We need the last gear of a robot's elbow joint, one a robot, 1,500 a year. It turns ten times slower than its pinion and passes 190 N m, with peaks of 420, back and forth at up to 170°/s.

The pinion has 12 teeth of module 1.5, shifted by +0.4, on an axis 99 mm away. Its flanks taper by 1.25° each, and it is sprung endwise to take up play. Along the shaft, from the shaft's end face, the pinion's teeth run from 31.5 to 56 and grow thicker that way.

The wheel goes on a hollow shaft. A flange of 124 mm diameter faces it at 47, with ten M6 threads on a 113 mm circle, 7 mm deep. Below the flange the shaft is 77.96 mm thick. A bearing boss, 118 mm in diameter, ends at level 33. The gears run in oil.

Ten to one on 12 teeth makes 120 teeth, shifted by -0.4 to keep the 99 mm centres. Their flanks taper the opposite way to the pinion's, so pushing the pinion toward the shaft's end face closes the play along the whole width.

The toothed rim is 20 mm wide, from 34 to 54, and stays inside the pinion's length while that moves. Under the teeth it is 7.5 mm thick, five modules. A 6 mm web joins it to the flange, set back so that the screw heads lie within the rim's width and clear the boss by 2 mm. The 78 mm bore centres the wheel.

The screws carry the torque by friction: 420 N m on a 56.5 mm radius is 7.4 kN, or 0.74 kN a screw.

I turn it from a ring, hob it and case-harden the 16MnCr5 for flank pressure. Hardening warps a thin rim, so the bore and the flanks are ground afterwards.

CAD program (build123d, mm):

```python
"""Elbow wheel."""

import math
from collections import namedtuple
from types import SimpleNamespace as Sizes
from build123d import *

Cut = namedtuple("Cut", "kind plane where d start end pitch", defaults=[None])  # pitch: of a fine thread
Gear = namedtuple("Gear", "module teeth shift stub", defaults=[0])  # stub: modules turned off the tips
Ring = namedtuple("Ring", "bore outside width")
Land = namedtuple("Land", "d end")  # a turned step that a lip seal runs on
Spring = namedtuple("Spring", "wire outer coils free fitted hole ball")
Wheel = namedtuple("Wheel", "gear teeth hub bore key holes tapered", defaults=[None])  # teeth: two levels; hub: diameter and two levels; bore: steps
Key = namedtuple("Key", "width height length sunk form", defaults=["A"])  # DIN 6885: A has round ends, B square ones


def polar(radius, angle, about=(0, 0)):
    return about[0] + radius * math.cos(math.radians(angle)), about[1] + radius * math.sin(math.radians(angle))


def heading(a, b):
    return math.degrees(math.atan2(b[1] - a[1], b[0] - a[0]))


def bolt_circle(diameter, count, first=0, about=(0, 0)):
    return [polar(diameter / 2, first + 360 * k / count, about) for k in range(count)]


def tip_d(gear):
    return gear.module * (gear.teeth + 2 * (1 + gear.shift - gear.stub))


def outline(circles):
    """The face inside a line of tangents and arcs drawn round the circles."""
    if len(circles) == 1:
        return Face(Wire.make_circle(circles[0][2], Plane((*circles[0][:2], 0))))
    following = circles[1:] + circles[:1]
    normals = [heading(a, b) - math.degrees(math.acos((a[2] - b[2]) / math.dist(a[:2], b[:2]))) for a, b in zip(circles, following)]
    edges = []
    for k, (a, b) in enumerate(zip(circles, following)):
        way = math.copysign(1, a[2])
        sweep = way * ((way * (normals[k] - normals[k - 1])) % 360)
        edges.append(Edge.make_three_point_arc(*(polar(a[2], normals[k - 1] + sweep * t, a) for t in (0, 0.5, 1))))
        edges.append(Edge.make_line(polar(a[2], normals[k], a), polar(b[2], normals[k], b)))
    return Face(Wire(edges))


XY = Plane.XY
DRILL_POINT = 118
LEAD = 0.5
BACKLASH = 0.02  # of the module, off each gear
PITCH = {3: 0.5, 4: 0.7, 5: 0.8, 6: 1, 8: 1.25, 10: 1.5, 12: 1.75, 14: 1.5, 16: 2}
CLEAR = {3: 3.4, 4: 4.5, 5: 5.5, 6: 6.6, 8: 9, 10: 11, 12: 13.5, 16: 18}
TAPER, FILM = 1.25, 0.005  # degrees on each flank; mm of oil
ELBOW = Sizes(  # axis 3
    motor=Gear(0.8, 13, 0.4), first=Gear(0.8, 143, -0.4), pinion=Gear(1.5, 12, 0.4, 0.25), final=Gear(1.5, 120, -0.4),
    bearing=Ring(70, 100, 20), cup=16, cage=4, seal=Ring(70, 85, 7), inner_seal=Ring(50, 62, 5), shim=Ring(92, 100, 1), cup_fit=0.08,
    small=Ring(14, 22, 13), small_fit=0.03, advance=1.5, travel=0.5, hub_gap=3, hub_bore=15, tail=87.5,
    spring=Spring(0.9, 6.5, 16, 42, 27, 6.8, 6.5), disc=Ring(0, 18, 2),
    outer=7, joint=20, backs=(19.5, 85), wall=94, motor_at=96, boss=59, boss_faces=(33, 69), small_boss=24, seal_boss=38, end=96,
    bore=40, spigot=(65, 3), collar=78, flange=124, rim=(34, 54), web=(41, 47), rim_bore=160, wheel_bolts=bolt_circle(113, 10), wheel_screw=6,
    end_bolts=bolt_circle(55, 10), end_screw=6, end_thread=17, end_dowel=[polar(27.5, 18)], dowel=5,
    teeth=(31.5, 56), hub=28, hub_end=68, first_width=7, windows=(20, 68, 6), key=Key(5, 5, 10, 3))
TILT_BEARING = Ring(40, 52, 7)
TILT_SEAL = Ring(TILT_BEARING.bore, 47, 4)


def section(corners):
    """Half section of a round body from corners (r, z) or (r, z, blend), to revolve about z."""
    with BuildSketch(Plane.XZ) as half:
        with BuildLine():
            Polyline(*[c[:2] for c in corners], close=True)
        make_face()
        for r, z, *blend in corners:
            if blend and blend[0]:
                fillet(half.vertices().sort_by_distance((r, z, 0))[0], blend[0])
    return half.sketch


def stepped(start, steps, inside=False, lead=LEAD):
    """Corners (r, z) along turned steps, with a lead-in chamfer on every edge that stands out: on a seal's land, the 30 degree ramp of DIN 3760."""
    way, points = -1 if inside else 1, []
    for k, (d, end) in enumerate(steps):
        for j, level, inward in ((k - 1, start, 1), (k + 1, end, -1)):
            rise = way * (d - steps[j][0]) / 2 if 0 <= j < len(steps) else 9
            chamfer, ramp = min(lead, rise / 2), round(1 + round(d) / 55, 1) + (d - round(d)) / 2
            if round(d) == TILT_SEAL.bore:
                ramp /= 2  # the lip of this thin seal stands in half as far
            if rise <= 0.3 or not d:
                points.append((d / 2, level))
            elif isinstance(steps[k], Land):
                points += [(d / 2 - ramp, level), (d / 2, level + inward * 1.75 * ramp)][::inward]
            else:
                points += [(d / 2 - way * chamfer, level), (d / 2, level + inward * chamfer)][:1 + bool(chamfer)][::inward]
        start = end
    return points


def places(plane, spots, level, way=1):
    """A location on each spot, its z along the plane's normal or (way -1) against it."""
    return [plane.location * Pos(x, y, level) * Rot(0 if way > 0 else 180, 0, 0) for x, y in spots]


def pitch_of(cut):
    return cut.pitch or PITCH.get(cut.d)


def pilot_of(cut):
    """Diameter of the drill before a tap or reamer, and how much deeper it goes in a blind hole."""
    if cut.kind.startswith("tap"):
        return round(cut.d - pitch_of(cut), 1), 3 * pitch_of(cut)
    return cut.d - 0.15, 0


def machine(cuts):
    """Takes the machined features off the part that is being built."""
    tools = []
    for cut in cuts:
        r, depth, way = cut.d / 2, abs(cut.end - cut.start), math.copysign(1, cut.start - cut.end)
        if cut.kind in ("face", "pocket"):
            tools.append(Solid.extrude(cut.plane.offset(cut.end) * outline(cut.where), cut.plane.z_dir * way * (depth + 1)))
            continue
        corners = [(0, 0), (r + LEAD, 0), (r, -LEAD), (r, -depth)] if cut.kind in ("seat", "lead") else [(0, 0), (r, 0), (r, -depth)]
        if cut.kind in ("tap", "ream"):
            drill, more = pilot_of(cut)
            corners += [(drill / 2, -depth)] * bool(more) + [(drill / 2, -depth - more), (0, -depth - more - drill / 2 / math.tan(math.radians(DRILL_POINT / 2)))]
        else:
            corners += [(0, -depth)]
        tool = Solid.revolve(Face(Wire.make_polygon([(x, 0, z) for x, z in corners])), 360, Axis.Z)
        tools += [tool.moved(place) for place in places(cut.plane, cut.where, cut.start, way)]
    add(tools, mode=Mode.SUBTRACT)


def half_tooth(module, teeth, shift, play, radius):
    """Half the angle, in degrees, that an involute tooth of 20 degrees covers at that radius."""
    pressure = math.radians(20)
    there = math.acos(min(1, module * teeth / 2 * math.cos(pressure) / radius))
    return math.degrees((math.pi / 2 + 2 * shift * math.tan(pressure) - play) / teeth + math.tan(pressure) - pressure - math.tan(there) + there)


def tapered_play(gear, level, middle):
    """What a tapered tooth lacks at a level, in modules: the pinion's grows thicker as the level rises, the wheel's thinner."""
    return FILM / gear.module - math.copysign(1, gear.shift) * 2 * math.tan(math.radians(TAPER)) * (level - middle) / gear.module


def toothed(gear, level, play=BACKLASH):
    """The outline of a spur gear, a tooth on +x."""
    tip = tip_d(gear) / 2
    root, base = tip - (2.25 - gear.stub) * gear.module, gear.module * gear.teeth / 2 * math.cos(math.radians(20))
    radii = [max(root, base) + (tip - max(root, base)) * t for t in (0, 0.4, 1)]
    flank = [(r, half_tooth(*gear[:3], play, r)) for r in radii]
    edges, step = [], 360 / gear.teeth
    for k in range(gear.teeth):
        for side in (-1, 1):
            points = [(*polar(r, k * step + side * half), level) for r, half in flank]
            edges.append(Edge.make_three_point_arc(*points))
            if base > root:
                edges.append(Edge.make_line(points[0], (*polar(root, k * step + side * flank[0][1]), level)))
        for r, first, last in ((tip, -flank[2][1], flank[2][1]), (root, flank[0][1], step - flank[0][1])):
            edges.append(Edge.make_line((*polar(r, k * step + first), level), (*polar(r, k * step + last), level)))
    return Face(Wire(edges))


def spur(gear, start, end, rim=False, tapered=None):
    """Adds a spur gear or, with rim, only its toothed rim, round a disc of disc_d. tapered: the level of the middle of its mesh."""
    if tapered is None:
        teeth = Solid.extrude(toothed(gear, start), (0, 0, end - start))
    else:
        teeth = Solid.make_loft([toothed(gear, level, tapered_play(gear, level, tapered)).outer_wire() for level in (start, end)], ruled=True)
    add(teeth - Solid.make_cylinder(disc_d(gear) / 2 - 1, end - start, XY.offset(start)) if rim else teeth)


def disc_d(gear):
    return tip_d(gear) - 6 * gear.module


def keyway_top(key, bore):
    return bore / 2 + key.height - key.sunk + 0.2


def keyway(key, bore):
    Box(keyway_top(key, bore), key.width, 1200, align=(Align.MIN, Align.CENTER, Align.CENTER), mode=Mode.SUBTRACT)


def wheel_section(wheel):
    """Half section of a spur wheel under its teeth, with a blend in every inside corner."""
    (first, last), (d, start, end), r = wheel.teeth, wheel.hub, disc_d(wheel.gear) / 2
    blend = min(0.8, 0.8 * (r - d / 2))
    outside = [(d / 2, start), (d / 2, first, blend)] * (start < first) + [(r, first), (r, last)] + [(d / 2, last, blend), (d / 2, end)] * (end > last)
    inside = [(x, z, 2 * (2 * x > min(wheel.bore)[0] + 2 and start + 1 < z < end - 1)) for x, z in stepped(start, wheel.bore, True)]
    return section(outside + inside[::-1])


def taper_level(train):
    return sum(train.rim) / 2 if train.travel else None


def final_wheel(train):
    return Wheel(train.final, train.rim, (0, *train.rim), [(train.rim_bore, train.web[0]), (train.collar, train.web[1]), (train.rim_bore, train.rim[1])], None,
                 [Cut("drill", XY, train.wheel_bolts, CLEAR[train.wheel_screw], *train.web)], taper_level(train))


wheel = final_wheel(ELBOW)

with BuildPart() as part:
    revolve(wheel_section(wheel), Axis.Z)
    if wheel.key:
        keyway(wheel.key, wheel.bore[0][0])
    if wheel.holes:
        machine(wheel.holes)
    spur(wheel.gear, *wheel.teeth, rim=True, tapered=wheel.tapered)

result = part.part
```
